Grippers to ISO 9409-1-25-4-M4 are changed often on a picking robot, and this piece gives them their face: a 31.5 mm boss, a 16 H7 pilot, and four M4 threads and a 4 H7 pin hole on a 25 circle, all holes outside the pilot blind. Measured from the reducer's output face, the output is 28 mm across and stands 2.5 proud of a fixed case; two 4 mm diamond pins, with 8.2 mm² of section at the head, join on a 21 circle, and one central M8 screw, with a 14 mm collar and a head 4.4 high, bears 3.5 mm out, is turned by a 13.4 mm socket and carries the tool's air. Loads are 98 N of payload and 18 N m of peak torque, splashes are usual, and 300 are needed a year.

Frequent tool changes and splashes call for bare stainless, and 303 machines well. The piece is turned in two chuckings, then drilled from both sides.

A cup of 28 H7, 2 mm deep, centres it on the output and stays 0.5 clear of the fixed case. The pins only drive: 18 N m on a 21 circle is 857 N each, or 105 MPa of shear on 8.2 mm². Their holes are 7 deep.

The middle is a 14.5 counterbore, wide enough for the socket. Its floor lies 3.5 from the output, so the 4.4 head ends at 7.9, just under the pilot's floor at 8, and the tool's spigot seats freely.

The tool's face lies at 12. That leaves depth for 8 mm of M4 thread in holes that still end inside the metal, so washing water cannot run through to the output.

The model, in build123d:

```python
"""Tool flange. z = 0 lies on the reducer's output; z runs toward the tool."""

import functools
import math
from types import SimpleNamespace
from build123d import *

PITCH = {3: 0.5, 4: 0.7, 5: 0.8, 6: 1.0, 8: 1.25}
TAP_DRILL = {3: 2.5, 4: 3.3, 5: 4.2, 6: 5.0, 8: 6.8}
CLEAR = {3: 3.4, 4: 4.5, 5: 5.5, 6: 6.6, 8: 9.0}
COUNTERBORE = {3: 6.0, 4: 8.0, 5: 9.5, 6: 11.0, 8: 14.5}
DRILL_POINT = 140
LEAD = 0.5  # lead-in of pilots and bores
SLIP = 0.04  # comes off a spigot's diameter
SMALL_GEAR = SimpleNamespace(ratio=10, output=28, proud=2.5, nose=42, nose_l=6.5, rim=70, rim_t=3.5, body=42, length=42, spigot=0,
                             rim_circle=61, rim_holes=6, out_circle=21, out_screw=8, out_depth=19, out_relief=7, out_bore=0, dowel=4, back_circle=0,
                             bearing=(25, 37, 7), bearings_at=(7, 25), seal=4, carrier_l=39, sun=6, neck=14, collet=(26, 43, 55), clamp=(4, 10, 8.5), motor_at=62)
FLANGE_D, FLANGE_T, FLANGE_CUP, BOSS_OUT, BOSS_H = 42, 10, 2, 31.5, 4
TOOL_PILOT, TOOL_PILOT_L, TOOL_CIRCLE, TOOL_TAP, TOOL_DOWEL, TOOL_DOWEL_DEPTH = 16, 4, 25, 8, 4, 6
FLANGE_GRIP = 3.5
FLANGE_DOWEL_DEPTH = 7
FLIP = Rot(180, 0, 0)


def polar(r, angle):
    return r * math.cos(math.radians(angle)), r * math.sin(math.radians(angle))


def circle_of(d, count, start=0):
    return [polar(d / 2, start + 360 * k / count) for k in range(count)]


def polygon(points, plane=Plane.XY):
    return plane * Face(Wire.make_polygon([(x, y, 0) for x, y in points]))


def half_section(points):
    """(radius, z) points, to be revolved about z."""
    return polygon(points, Plane.XZ)


def steps(*rows):
    """Half section of a solid of steps: (diameter, from z, to z), in order along the axis."""
    return half_section([(0, rows[0][1]), *((d / 2, z) for d, *ends in rows for z in ends), (0, rows[-1][2])])


def drill_depth(d, thread):
    """Full-diameter depth of the tap drill under a thread that deep."""
    return thread + 3 * PITCH[d]


def point_of(d):
    return d / 2 / math.tan(math.radians(DRILL_POINT / 2))


@functools.cache
def drilled(d, depth):
    with BuildPart() as hole:
        revolve(half_section([(0, 0), (d / 2, 0), (d / 2, -depth), (0, -depth - point_of(d))]), Axis.Z)
    return hole.part


@functools.cache
def tapped(d, depth):
    with BuildPart() as hole:
        revolve(steps((d, 0, -depth)), Axis.Z)
        add(drilled(TAP_DRILL[d], drill_depth(d, depth)))
    return hole.part


@functools.cache
def counterbored(d, sunk, depth):
    with BuildPart() as hole:
        revolve(steps((COUNTERBORE[d], 0, -sunk), (CLEAR[d], -sunk, -depth)), Axis.Z)
    return hole.part


@functools.cache
def bored(d, depth):
    """A flat-bottomed seat with its lead-in."""
    with BuildPart() as hole:
        revolve(half_section([(0, 0), (d / 2 + LEAD, 0), (d / 2, -LEAD), (d / 2, -depth), (0, -depth)]), Axis.Z)
    return hole.part


def top(z, points=((0, 0),)):
    return Locations(*(Pos(x, y, z) for x, y in points))


def under(z, points=((0, 0),)):
    return Locations(*(Pos(x, y, z) * FLIP for x, y in points))


def cut(tool):
    add(tool, mode=Mode.SUBTRACT)


FLANGE_DOWELS = circle_of(SMALL_GEAR.out_circle, 2, 90)
TOOL_HOLES = circle_of(TOOL_CIRCLE, 4, 45)
TOOL_DOWEL_AT = (TOOL_CIRCLE / 2, 0)
FLANGE_FACE = FLANGE_T - FLANGE_CUP


def flange_profile():
    r, boss, end = FLANGE_D / 2, (BOSS_OUT - SLIP) / 2, FLANGE_FACE + BOSS_H
    return [(0, -FLANGE_CUP), (r - LEAD, -FLANGE_CUP), (r, LEAD - FLANGE_CUP), (r, FLANGE_FACE - LEAD), (r - LEAD, FLANGE_FACE), (boss, FLANGE_FACE),
            (boss, end - LEAD), (boss - LEAD, end), (0, end)]


end = FLANGE_FACE + BOSS_H
with BuildPart() as flange:
    revolve(half_section(flange_profile()), Axis.Z)
    with under(-FLANGE_CUP):
        cut(bored(SMALL_GEAR.output, FLANGE_CUP))
    with under(0, FLANGE_DOWELS):
        cut(drilled(SMALL_GEAR.dowel, FLANGE_DOWEL_DEPTH))
    with top(end):
        cut(bored(TOOL_PILOT, TOOL_PILOT_L))
        cut(counterbored(SMALL_GEAR.out_screw, end - FLANGE_GRIP, end))
    with top(end, TOOL_HOLES):
        cut(tapped(4, TOOL_TAP))
    with top(end, [TOOL_DOWEL_AT]):
        cut(drilled(TOOL_DOWEL, TOOL_DOWEL_DEPTH))

result = flange.part
```
